Behind a robot joint's motor, this flange steadies the shaft and carries brake, sensor and electronics. Datum: its seat on the housing, z = 0, positive rearward; 0° is the side branch.

- Housing: 82 mm pilot bore below the seat, 110 mm recess above; four M4 on 100 mm at ±15° and ±105°.
- Ball bearing: 37 mm outside, 7 mm wide, z = −4 to 3, with a 1.4 mm spring washer (40 N) behind it.
- A 29 mm brake washer turns at z = 6.8.
- Brake bolt, 5.9 mm: radius 35 mm at 204°, slides through; when raised, its foot is at z = −0.5 and it is pushed sideways at z = 9.5 by up to 94 N, and by about 430 N for an instant when it catches the brake wheel at full speed.
- Feet at z = 6: M2.5 pairs at radius 45.5 mm, 3.3 mm either side of 204° and 138°.
- M3 posts at z = 6: 100 mm circle at 60°, 180°, 300°; 96 mm circle at 40°, 160°, 280°.
- Wires pass at 0° outside radius 43 mm; motor leads at 90° outside 31 mm.
- 9,000 a year.

The bearing has to run true to the housing's pilot bore, so both diameters are turned on one piece of aluminium 6061-T6. Holes and slots are milled afterwards. Being aluminium like the housing, it keeps its fit as the joint warms.

The bearing seat opens toward the motor and is 8.4 mm deep, for bearing and spring washer. A 1.6 mm lip round a 32 mm hole backs the washer.

The deck is 6 mm thick and its top lies at z = 6, where the feet and posts stand and 0.8 mm under the turning brake washer. Inside the pilot the flange is 10 mm thick, and the brake bolt's hole lies there. The raised bolt still fills the top 6.5 mm of it. The push acts 3.5 mm above the deck, so the hole's mouth takes up to 94 × 10 / 6.5 = 145 N, and 430 × 10 / 6.5 = 660 N at a full-speed catch. Even if only the first millimetre of the hole bears, that is 660 / 5.9 = 112 MPa, and 6061-T6 yields at about 276 MPa. The hole is 6 mm H8 and doubles as the bolt's bearing.

Two notches from the rim, 12 and 8 mm wide, let wires and motor leads be laid in sideways.

The part in FreeCAD (millimetres):

```python
"""Large rear flange. Here z = 0 is the joint module's origin: the seat on the housing, the brief's z = 0, lies at z = 18."""

import math

import FreeCAD as App
import Part
from FreeCAD import Vector

CLEAR = {2: 2.4, 2.5: 2.9, 3: 3.4, 4: 4.5, 5: 5.5, 8: 8.5}
LEAD = 0.4  # lead-in chamfer

gear_screw, gear_count = 4, 12
rear_bearing = (25, 37, 7)
stator, air_gap, stator_rim = 85, 63, 2.2
rear_seat, deck, deck_d, rear_pcd, rear_boss = 18, 24, 109, 100, 14
brake_r, reader_r = 38, 38
post_pcd, spacer_pcd = 100, 96

POST_ANGLES, SPACER_ANGLES = (60, 180, 300), (40, 160, 280)
BRAKE_ANGLE = 204
READER_ANGLE = 138
LEAD_ANGLE = 90
PIN_D = 6
PIN_X = -3
FOOT_HOLES = [(7.5, -3.3), (7.5, 3.3)]  # of solenoid and reader, from their stations
WAVE_T = 1.4

pilot = stator - stator_rim - 0.8
pin_r = brake_r + PIN_X
gear_angles = [(k + 0.5) * 360 / gear_count for k in range(gear_count)]
rear_angles = [side * (gear_angles[0] + a) for side in (1, -1) for a in (0, 90)]


def polar(r, angle):
    return r * math.cos(math.radians(angle)), r * math.sin(math.radians(angle))


def circle_of(pcd, angles):
    return [polar(pcd / 2, a) for a in angles]


def turned(points, angle):
    c, s = polar(1, angle)
    return [(x * c - y * s, x * s + y * c) for x, y in points]


def chamfered(points):
    """An outline whose corners (r, z, c) are broken by c."""
    out = []
    for k, (r, z, *c) in enumerate(points):
        if not c:
            out.append((r, z))
            continue
        for r1, z1, *_ in (points[k - 1], points[(k + 1) % len(points)]):
            step = c[0] / math.hypot(r1 - r, z1 - z)
            out.append((r + (r1 - r) * step, z + (z1 - z) * step))
    return out


def rear_flange_profile():
    seat, floor = rear_bearing[1] / 2, rear_boss + rear_bearing[2] + WAVE_T
    return [(seat, rear_boss, LEAD), (pilot / 2, rear_boss, LEAD), (pilot / 2, rear_seat), (deck_d / 2, rear_seat),
            (deck_d / 2, deck, LEAD), (seat - 2.5, deck), (seat - 2.5, floor), (seat, floor)]


def deck_slots():
    """Notches in the rear flange's rim: angle, distance from the axis to the round end's centre, width."""
    return [(0, stator / 2 + 6, 12), (LEAD_ANGLE, air_gap / 2 + 3, 8)]


def foot_holes():
    return [p for r, a in ((brake_r, BRAKE_ANGLE), (reader_r, READER_ANGLE)) for p in turned([(r + x, y) for x, y in FOOT_HOLES], a)]


def post_holes():
    return circle_of(post_pcd, POST_ANGLES) + circle_of(spacer_pcd, SPACER_ANGLES)


through = deck - rear_boss
bottom, height = rear_boss - 1, through + 2  # the cutters stand 1 mm proud at both ends


def notch(angle, r, width):
    w = width / 2
    a, b = Vector(r, w, bottom), Vector(r, -w, bottom)
    c, d = Vector(r + 40, -w, bottom), Vector(r + 40, w, bottom)
    wire = Part.Wire([
        Part.Arc(a, Vector(r - w, 0, bottom), b).toShape(),
        Part.LineSegment(b, c).toShape(),
        Part.LineSegment(c, d).toShape(),
        Part.LineSegment(d, a).toShape(),
    ])
    solid = Part.Face(wire).extrude(Vector(0, 0, height))
    return solid.rotated(Vector(0, 0, 0), Vector(0, 0, 1), angle)


def drill(points, d):
    return [Part.makeCylinder(d / 2, height, Vector(x, y, bottom)) for x, y in points]


outline = [Vector(r, 0, z) for r, z in chamfered(rear_flange_profile())]
profile = Part.Face(Part.makePolygon(outline + outline[:1]))
part = profile.revolve(Vector(0, 0, 0), Vector(0, 0, 1), 360)

cutters = [notch(angle, r, width) for angle, r, width in deck_slots()]
cutters += drill(circle_of(rear_pcd, rear_angles), CLEAR[gear_screw])
cutters += drill(post_holes(), 3)
cutters += drill(foot_holes(), 2.5)
cutters += drill([polar(pin_r, BRAKE_ANGLE)], PIN_D)  # guides the brake pin, and takes its load

result = part.cut(cutters).removeSplitter()
Part.show(result)
```
